- Closes the gear room of a micro servo, holds its upper bearing and mounts it on a panel.
- Datum: centre of the joint face, z up, mm. The case below is 22.8 x 11.8 there, with a lip 0.6 high.
- Panel: top face at z = 0, M2 screws at (±14.2, 0). A 100 N knock may come at one screw.
- Bearing 5 x 8 x 2 at (6.1, 0), underside at 3.95; 169 N sideways at stall. O-ring 5 x 0.7 directly above, on a 4.99 shaft.
- Output wheel, 9.04 across, z = 0.8 to 3.7, is a sector. Its ends must be stopped 80 degrees each way, at 0.54 N m.
- Pin tips to support: 1.2 at (0.4, 0), top 6.1; 0.8 at (-3.94, 2.53), top 3.05. The gear on the thinner pin has its top at -1.25 and must not climb. A wheel 8.8 across turns on the thicker pin, top at 0.55; its pinion, 3.55 across, reaches up to 3.9.
- Four 1.2 thread-forming screws at (±10.2, ±4.7) reach z = 3.6.
- Horn turns above z = 7.4.
- IP42, -10 to 50 C; 50,000 yearly.

One moulding in PA6-GF30 combines ears, bearing seat, pin seats and end stop, so all of them are placed by one mould.

The ears are 1.6 mm thick with a 0.3 mm root radius. A 100 N knock at the screw, 2.8 mm out, gives 100 x 2.8 / 5.05 = 55 MPa in the ear's root.

The bearing pocket is 0.03 mm tight on the round, with three flats that yield. About 1.3 mm of wall remains at the end face. The groove above it is 6.1 mm across, which squeezes the O-ring by 20%.

The stop is a lug 3 mm tall. It meets the sector over about 0.5 x 2.75 mm, so 126 N gives 90 MPa. A peg that met it over 1 mm of height would see 250 MPa and be crushed.

Blind seats with funnels find both pin tips as the cover goes on. A finger beside the thinner pin ends 0.1 mm above its gear and keeps it down. Screw pilots are 1.0 mm; those at the output end run deeper, to core the thick corners.

The part in CadQuery (millimetres):

```python
"""Top cover. Here z = 0 is the underside of the whole case; the joint face, the brief's datum, is at z = 17.3 (UPPER_SEAM)."""

import math
import cadquery as cq


class Gear:
    def __init__(self, module, teeth, shift, tip, root, backlash):  # backlash: off each tooth's thickness
        self.module, self.teeth, self.shift = module, teeth, shift
        self.tip, self.root, self.backlash = tip, root, backlash


class Bearing:
    def __init__(self, bore, outside, width):
        self.bore, self.outside, self.width = bore, outside, width


LENGTH, WIDTH, HEIGHT, CORNER = 23, 12, 24.3, 0.8
LOWER_SEAM, UPPER_SEAM = 7.5, 17.3  # the case is widest at the lower seam
DRAFT = 0.5
TAB_SPAN, TAB_THICK, TAB_CORNER, TAB_ROOT = 32.4, 1.6, 0.5, 0.3
TAB_HOLE, TAB_PITCH = 2.2, 28.4  # micro servo mounting, two 2 mm screws
BEVEL_X, BEVEL_DROP = 9.8, 0.85
CREASE_X, SHOULDER_X, SHOULDER_DIP, SHOULDER_END = -1.2, -2.8, 0.15, 21.7
EDGE, TAB_EDGE = 0.25, 0.15
FACET_Y, FACET_DROP = 5.3, 0.35  # narrow facet along both top edges
BLOCK_TOP, BLOCK_END, BLOCK_WIDTH, BLOCK_FOOT_END, BLOCK_FOOT_WIDTH = 24.4, -9.7, 10.6, -10.8, 11.1
BLOCK_RIM, BLOCK_EDGE, PANEL_DEPTH = 0.6, 0.15, 0.1
RIB_WIDTH, RIB_END = 0.7, 1.0  # the rib fades into the top at its end
DIMPLE_X, DIMPLE_D, DIMPLE_DEPTH, PIP_D, PIP_PIT = -5.2, 2.6, 0.2, 0.9, 0.45
RING_D, RING_HEIGHT, RING_EDGE, SPLINE_HOLE = 7.4, 0.25, 0.15, 5.3
WALL = 1.0
RIB = 0.8
LIP_INSET, LIP_HEIGHT, LIP_PLAY, LIP_X, LIP_Y = 0.5, 0.6, 0.05, 8.2, 2.8
SCREW_X, SCREW_Y, SCREW_BOSS = 10.2, 4.7, 1.45
SCREW_PILOT = 1.0
PILOT_DEPTH = 4.1
CORED_DEPTH = 5.7
DECK_TOP = 14.35
ROOF = 23.2
ROOF_STEP_X = 3.0
WHEEL_ROOM, TIP_ROOM = 4.5, 0.2  # from the output axis to the end wall, and round the other wheels' tips
POST_D, FUNNEL, LEAD_IN = 2.2, 0.3, 0.15
BEARING_FIT = (0.03, 0.08)
FAST_BACKLASH = 0.02
SLOW_BACKLASH = 0.012
MOTOR_PINION, FIRST_WHEEL = Gear(0.15, 11, 0.45, 2.06, 1.36, FAST_BACKLASH), Gear(0.15, 29, -0.45, 4.54, 3.82, FAST_BACKLASH)
FIRST_PINION, SECOND_WHEEL = MOTOR_PINION, Gear(0.15, 56, -0.45, 8.58, 7.86, FAST_BACKLASH)
FOURTH_PINION, OUTPUT_WHEEL = Gear(0.3, 9, 0.5, 3.55, 2.22, SLOW_BACKLASH), Gear(0.3, 29, -0.5, 9.04, 7.64, SLOW_BACKLASH)
OUTPUT_X, MOTOR_X = 6.1, -5.55
MAIN_PIN_D, MAIN_PIN_LENGTH, MAIN_PIN_Z = 1.2, 11, 12.4
FIRST_PIN_D, FIRST_PIN_LENGTH, FIRST_PIN_Z = 0.8, 7, 13.35
SLIDE_FIT = 0.01
SLIP = 0.02
END_PLAY = 0.05
FIRST_FACE = 0.6
SECOND_FACE = 0.5
THIRD_FACE = 0.7
FOURTH_FACE = 1.3
OUTPUT_FACE = 2.9
SECOND_Z = DECK_TOP + 0.25  # undersides of the wheels; each gap is 0.15 or more over the float of the two wheels that face it
THIRD_Z = FIRST_Z = SECOND_Z + SECOND_FACE + 0.35
FOURTH_Z = THIRD_Z + THIRD_FACE + 0.4
OUTPUT_Z = FOURTH_Z + FOURTH_FACE + 0.25
FIRST_TOP = FIRST_Z + FIRST_FACE
UPPER_BEARING = Bearing(5, 8, 2)
SHOULDER_HEIGHT = 0.15
OUTPUT_FLOAT = 0.1
UPPER_BEARING_Z = OUTPUT_Z + OUTPUT_FACE + SHOULDER_HEIGHT + OUTPUT_FLOAT
SEAL_GROOVE = 6.1
SEAL_ROOM = 0.85
SEAL_Z = UPPER_BEARING_Z + UPPER_BEARING.width
SECTOR_TEETH, STOP_TRAVEL = 14, 80  # the output wheel keeps these teeth; its end teeth meet a lug in the cover 80 degrees each way
STOP_LAND = 0.22
STOP_SLANT = 12
CORNERS = [(1, 1), (-1, 1), (-1, -1), (1, -1)]
SCREWS = [(sx * SCREW_X, sy * SCREW_Y) for sx, sy in CORNERS]
MAIN_CENTRES, FIRST_CENTRES, MOTOR_CENTRES = (
    small.module * (small.teeth + large.teeth) / 2 for small, large in ((FOURTH_PINION, OUTPUT_WHEEL), (FIRST_PINION, SECOND_WHEEL), (MOTOR_PINION, FIRST_WHEEL)))
OUTPUT = (OUTPUT_X, 0)
MAIN_PIN = (round(OUTPUT_X - MAIN_CENTRES, 3), 0)
_span = MAIN_PIN[0] - MOTOR_X
_along = (MOTOR_CENTRES**2 - FIRST_CENTRES**2 + _span**2) / (2 * _span)
FIRST_PIN = (MOTOR_X + _along, math.sqrt(MOTOR_CENTRES**2 - _along**2))


def level(z, x=0, y=0):
    """A workplane that looks up, with its origin over (x, y)."""
    return cq.Workplane("XY", origin=(x, y, z))


def lean(z):
    """How far the drafted outside stands back at height z."""
    return abs(z - LOWER_SEAM) * math.tan(math.radians(DRAFT))


def polar(radius, angle):
    return radius * math.cos(math.radians(angle)), radius * math.sin(math.radians(angle))


def rounded(length, width, radius):
    """A rectangle with round corners."""
    return cq.Sketch().rect(length, width).vertices().fillet(radius)


def cylinder(at, z, radius, height):
    """A cylinder that stands at height z."""
    return level(z, *at).circle(radius).extrude(height)


def cone(at, z, bottom, top, height):
    """A cone that stands at height z, by its two radii."""
    return cq.Workplane(obj=cq.Solid.makeCone(bottom, top, height, cq.Vector(at[0], at[1], z)))


def gear_room():
    """The room inside the walls, less the four screw bosses, with the wheels' own room."""
    height = ROOF - UPPER_SEAM
    inset = lean(UPPER_SEAM) + WALL
    space = level(UPPER_SEAM).rect(LENGTH - 2 * inset, WIDTH - 2 * inset).extrude(height, taper=DRAFT)
    for sx, sy in CORNERS:
        boss = level(UPPER_SEAM, sx * (SCREW_X - SCREW_BOSS + 2), sy * (SCREW_Y - SCREW_BOSS + 2))
        space = space.cut(boss.placeSketch(rounded(4, 4, SCREW_BOSS)).extrude(height, taper=-DRAFT))
    output = (
        level(UPPER_SEAM, *OUTPUT).circle(OUTPUT_WHEEL.tip / 2 + TIP_ROOM).extrude(height, taper=DRAFT)
        .intersect(level(UPPER_SEAM, *OUTPUT).rect(2 * WHEEL_ROOM, WIDTH).extrude(height, taper=DRAFT))
    )
    first = level(UPPER_SEAM, *FIRST_PIN).circle(FIRST_WHEEL.tip / 2 + TIP_ROOM).extrude(height, taper=DRAFT)
    return space.union(output).union(first)


def press_seat(diameter, fit, depth):
    """A light press, with three flats that yield and still grip where the hole comes out large."""
    press, crush = fit
    flats = level(UPPER_BEARING_Z, *OUTPUT).polygon(3, (diameter - crush) / math.cos(math.pi / 3)).extrude(depth)
    return flats.intersect(cylinder(OUTPUT, UPPER_BEARING_Z, (diameter - press) / 2, depth))


def stop_face(turn=0):
    """The sector's end face on the +y side, with the wheel turned by so much: its corner at the tooth's tip, and its way outward."""
    tooth = 180 - (SECTOR_TEETH - 1) * 180 / OUTPUT_WHEEL.teeth + turn
    return cq.Vector(*polar(OUTPUT_WHEEL.tip / 2, tooth - math.degrees(STOP_LAND / OUTPUT_WHEEL.tip))), cq.Vector(*polar(1, tooth + STOP_SLANT))


def between_stops(turn, inner_d, beyond, z, height):
    """The room toward +x between that face and its mirror image, from a diameter to so far beyond the teeth."""
    corner, way = stop_face(turn)
    near, far = corner - way * 2, corner + way * beyond
    reach = OUTPUT_WHEEL.tip / 2 + beyond
    return (
        level(z, *OUTPUT)
        .polyline([(0, 0), (near.x, -near.y), (far.x, -far.y), (reach, -far.y), (reach, far.y), (far.x, far.y), (near.x, near.y)])
        .close()
        .extrude(height)
        .cut(cylinder(OUTPUT, z, inner_d / 2, height))
    )


end, back = LENGTH / 2, lean(UPPER_SEAM)
block_x, panel = (BLOCK_END + SHOULDER_X) / 2, BLOCK_TOP - PANEL_DEPTH

# the gear room follows the shoulders and rises into the block
hollow = gear_room().intersect(
    cq.Workplane("XZ")
    .polyline([(-end, 0), (end, 0), (end, UPPER_BEARING_Z), (ROOF_STEP_X + 0.1, UPPER_BEARING_Z), (ROOF_STEP_X, ROOF), (SHOULDER_X, ROOF), (-end, SHOULDER_END - WALL)])
    .close()
    .extrude(WIDTH, both=True)
)
# boss of the upper bearing
hollow = hollow.cut(cylinder(OUTPUT, UPPER_BEARING_Z, UPPER_BEARING.outside / 2 + RIB, ROOF - UPPER_BEARING_Z))
hollow = hollow.union(
    level(SHOULDER_END - WALL, (BLOCK_END + WALL) / 2)
    .placeSketch(rounded(-BLOCK_END - WALL, BLOCK_WIDTH - 2 * WALL, WALL))
    .extrude(ROOF - SHOULDER_END + WALL, taper=DRAFT)
)

cover = (
    level(UPPER_SEAM)
    .placeSketch(rounded(LENGTH - 2 * back, WIDTH - 2 * back, CORNER - back))
    .extrude(HEIGHT + WALL - UPPER_SEAM, taper=DRAFT)
)
cover = cover.intersect(
    cq.Workplane("XZ")
    .polyline([(-end, 0), (end, 0), (end, HEIGHT - BEVEL_DROP), (BEVEL_X, HEIGHT), (CREASE_X, HEIGHT), (SHOULDER_X, HEIGHT - SHOULDER_DIP), (-end, SHOULDER_END)])
    .close()
    .extrude(WIDTH, both=True)
)
cover = (
    cover.edges()
    .filter(lambda e: e.BoundingBox().zmin > SHOULDER_END - 0.1 and (abs(e.Center().y) > 1 or abs(e.Center().x) > end - 1))
    .fillet(EDGE)
)
for side in (1, -1):
    facet = [(side * FACET_Y, HEIGHT), (side * WIDTH / 2, HEIGHT - FACET_DROP), (side * WIDTH / 2, HEIGHT)]
    cover = cover.cut(cq.Workplane("YZ").polyline(facet).close().extrude(LENGTH, both=True))
    # the facets run on down the bevel
    profile = cq.Wire.makePolygon([cq.Vector(BEVEL_X, y, z) for y, z in facet], close=True)
    cover = cover.cut(cq.Workplane(obj=cq.Solid.extrudeLinear(profile, [], cq.Vector(2 * (end - BEVEL_X), 0, -2 * BEVEL_DROP))))

# raised block with its centre rib, a rim round its shallow panel, and a dimple with a pip
foot_x, foot_z = (BLOCK_FOOT_END + CREASE_X) / 2, SHOULDER_END - EDGE
block = (
    level(foot_z, foot_x)
    .placeSketch(
        rounded(CREASE_X - BLOCK_FOOT_END, BLOCK_FOOT_WIDTH, EDGE),
        rounded(SHOULDER_X - BLOCK_END, BLOCK_WIDTH, EDGE).moved(cq.Location(cq.Vector(block_x - foot_x, 0, BLOCK_TOP - foot_z))),
    )
    .loft(ruled=True)
)
cover = cover.union(block.faces(">Z").edges().fillet(BLOCK_EDGE))
cover = cover.union(
    cq.Workplane("XZ")
    .polyline([(SHOULDER_X - BLOCK_RIM / 2, HEIGHT - WALL / 2), (RIB_END, HEIGHT - WALL / 2), (RIB_END, HEIGHT), (CREASE_X, BLOCK_TOP), (SHOULDER_X - BLOCK_RIM / 2, BLOCK_TOP)])
    .close()
    .extrude(RIB_WIDTH / 2, both=True)
)
cover = cover.cut(
    level(panel, block_x)
    .placeSketch(rounded(SHOULDER_X - BLOCK_END - 2 * BLOCK_RIM, BLOCK_WIDTH - 2 * BLOCK_RIM, TAB_EDGE))
    .extrude(PANEL_DEPTH)
)
dimple = (DIMPLE_X, 0)
cover = (
    cover.cut(cone(dimple, panel - DIMPLE_DEPTH, DIMPLE_D / 2 - DIMPLE_DEPTH / 2, DIMPLE_D / 2, DIMPLE_DEPTH))
    .union(cylinder(dimple, panel - DIMPLE_DEPTH, PIP_D / 2, DIMPLE_DEPTH))
    .cut(cone(dimple, panel - DIMPLE_DEPTH / 2, PIP_PIT / 4, PIP_PIT / 2, DIMPLE_DEPTH / 2))
)
cover = cover.union(cylinder(OUTPUT, HEIGHT, RING_D / 2, RING_HEIGHT))
cover = cover.edges(">Z").fillet(RING_EDGE)

# mounting tabs
tabs = (
    level(UPPER_SEAM)
    .placeSketch(rounded(TAB_SPAN, WIDTH - 2 * back, TAB_CORNER))
    .extrude(TAB_THICK, taper=DRAFT)
)
for x in (-TAB_PITCH / 2, TAB_PITCH / 2):
    tabs = tabs.cut(cylinder((x, 0), UPPER_SEAM, TAB_HOLE / 2, TAB_THICK))
cover = cover.union(tabs.faces(">Z").edges().chamfer(TAB_EDGE))

# radius at the tabs' roots
root_x, root_z = end - lean(UPPER_SEAM + TAB_THICK) + TAB_ROOT, UPPER_SEAM + TAB_THICK + TAB_ROOT
root_r = TAB_ROOT + 0.01
mid = root_r * math.sqrt(0.5)
root = (
    cq.Workplane("XZ")
    .moveTo(root_x - WALL, root_z - TAB_THICK)
    .lineTo(root_x, root_z - TAB_THICK)
    .lineTo(root_x, root_z - root_r)
    .threePointArc((root_x - mid, root_z - mid), (root_x - root_r, root_z))
    .lineTo(root_x - WALL, root_z)
    .close()
    .extrude(WIDTH / 2 - CORNER, both=True)
)
cover = cover.union(root).union(root.mirror("YZ"))
cover = cover.cut(hollow)

# the lapped seam: the inner half of each wall between the screw bosses
lip = back + LIP_INSET - LIP_PLAY
for length, width in ((2 * (LIP_X + LIP_PLAY), WIDTH - 2 * lip), (LENGTH - 2 * lip, 2 * (LIP_Y + LIP_PLAY))):
    cover = cover.cut(level(UPPER_SEAM).rect(length, width).extrude(LIP_HEIGHT + 0.1))

# boss of the main pin, and the lug that stops the output wheel both ways
cover = cover.union(cylinder(MAIN_PIN, UPPER_BEARING_Z, MAIN_PIN_D / 2 + WALL, ROOF - UPPER_BEARING_Z))
lug_z = OUTPUT_Z + LEAD_IN
cover = cover.union(between_stops(-STOP_TRAVEL, UPPER_BEARING.outside + 2 * SLIP, WALL / 2, lug_z, UPPER_BEARING_Z - lug_z))

# post for the first gear's pin, above the fourth wheel; a finger on its rib reaches down and keeps the first gear on its pin
post_z, (pin_x, pin_y) = OUTPUT_Z + END_PLAY, FIRST_PIN
cover = cover.union(cone(FIRST_PIN, post_z, POST_D / 2, POST_D / 2 + 0.05, ROOF - post_z))
rib_end = BLOCK_WIDTH / 2 - LEAD_IN
rib = (
    cq.Workplane(cq.Plane(origin=(pin_x, (pin_y + rib_end) / 2, ROOF), xDir=(1, 0, 0), normal=(0, 0, -1)))
    .rect(RIB + 0.1, rib_end - pin_y)
    .extrude(ROOF - post_z, taper=DRAFT)
)
cover = cover.union(rib)
finger_z = FIRST_TOP + 2 * END_PLAY
cover = cover.union(
    level(finger_z, pin_x, pin_y + FIRST_WHEEL.root / 2 - LEAD_IN - WALL)
    .box(RIB, WALL, post_z - finger_z, centered=(True, False, False))
)

# blind seats of both pins, each with a funnel
for at, diameter, mouth, tip in ((MAIN_PIN, MAIN_PIN_D, UPPER_BEARING_Z, MAIN_PIN_Z + MAIN_PIN_LENGTH), (FIRST_PIN, FIRST_PIN_D, post_z, FIRST_PIN_Z + FIRST_PIN_LENGTH)):
    cover = cover.cut(cylinder(at, mouth, (diameter + SLIDE_FIT) / 2, tip + LEAD_IN - mouth))
    cover = cover.cut(cone(at, mouth, FIRST_PIN_D / 2 + FUNNEL + END_PLAY, diameter / 2, FUNNEL))

# bearing pocket, and the O-ring's groove above it
cover = (
    cover.cut(press_seat(UPPER_BEARING.outside, BEARING_FIT, UPPER_BEARING.width))
    .cut(cone(OUTPUT, UPPER_BEARING_Z, UPPER_BEARING.outside / 2 + SLIP, UPPER_BEARING.outside / 2 - BEARING_FIT[1], FUNNEL))
    .cut(cylinder(OUTPUT, UPPER_BEARING_Z, SEAL_GROOVE / 2, UPPER_BEARING.width + SEAL_ROOM))
    .cut(cylinder(OUTPUT, UPPER_BEARING_Z, SPLINE_HOLE / 2, HEIGHT))
    .cut(cone(OUTPUT, SEAL_Z, SEAL_GROOVE / 2 + LEAD_IN, SEAL_GROOVE / 2, LEAD_IN))
)
for x, y in SCREWS:
    cover = cover.cut(cylinder((x, y), UPPER_SEAM, SCREW_PILOT / 2, CORED_DEPTH if x > 0 else PILOT_DEPTH))

result = cover
```
